Two small ball bearings carry a pivot in a robot arm, and a nut on the shaft clamps their inner rings. Something must carry that clamping force from one ring to the other.
- The bearings' bore is 17 mm, and their facing sides are 26 mm apart.
- Their inner rings are 20.9 mm across outside; seals and outer rings begin just beyond.
- The shaft between them is 17 mm in diameter, and the housing's bore round it is 27 mm.
- The part is slipped in between the bearings during assembly, before the shaft.
- The pivot swings slowly through 150°, and is never greased again.
- 160 pieces a year.

If nothing stood between the inner rings, the nut would push them together and load the balls. A plain turned sleeve, 26 mm long, takes the force instead. Both ends are faced square, since a tilted end would cock a ring.

The outside is 20 mm, which keeps it 0.45 mm inside the inner ring's edge, clear of seal and outer ring. The bore is 17.25 mm, so the shaft slides through freely once the two are in line. Until then the sleeve lies loose and can sink 3.5 mm off centre in the housing's 27 mm bore, so a 16.9 mm rod through both bearings holds it in line, and the shaft drives the rod out. That leaves a wall of 1.4 mm and 80 mm² of steel, stiff enough to pass on a small nut's force. I choose stainless 303 because it turns cleanly and needs no coating, which would only add error to the length.

CAD program (build123d, mm):

```python
"""Bearing spacer."""

from functools import cache
from build123d import *

BOSS_TOP = 20
BEARING_Z = (-20, -13)
PIVOT_D = 17


def turn(*profile, mode=Mode.ADD):
    """A profile of (diameter, z) about z."""
    revolve(Face(Wire.make_polygon([(d / 2, 0, z) for d, z in profile])), Axis.Z, mode=mode)


@cache
def make_bearing_spacer():
    """Between the inner rings, so that the nut's force does not pass through the balls."""
    with BuildPart() as spacer:
        turn((PIVOT_D + 0.25, BEARING_Z[1]), (20, BEARING_Z[1]), (20, BOSS_TOP - 7), (PIVOT_D + 0.25, BOSS_TOP - 7))
    return spacer.part


result = make_bearing_spacer()
```
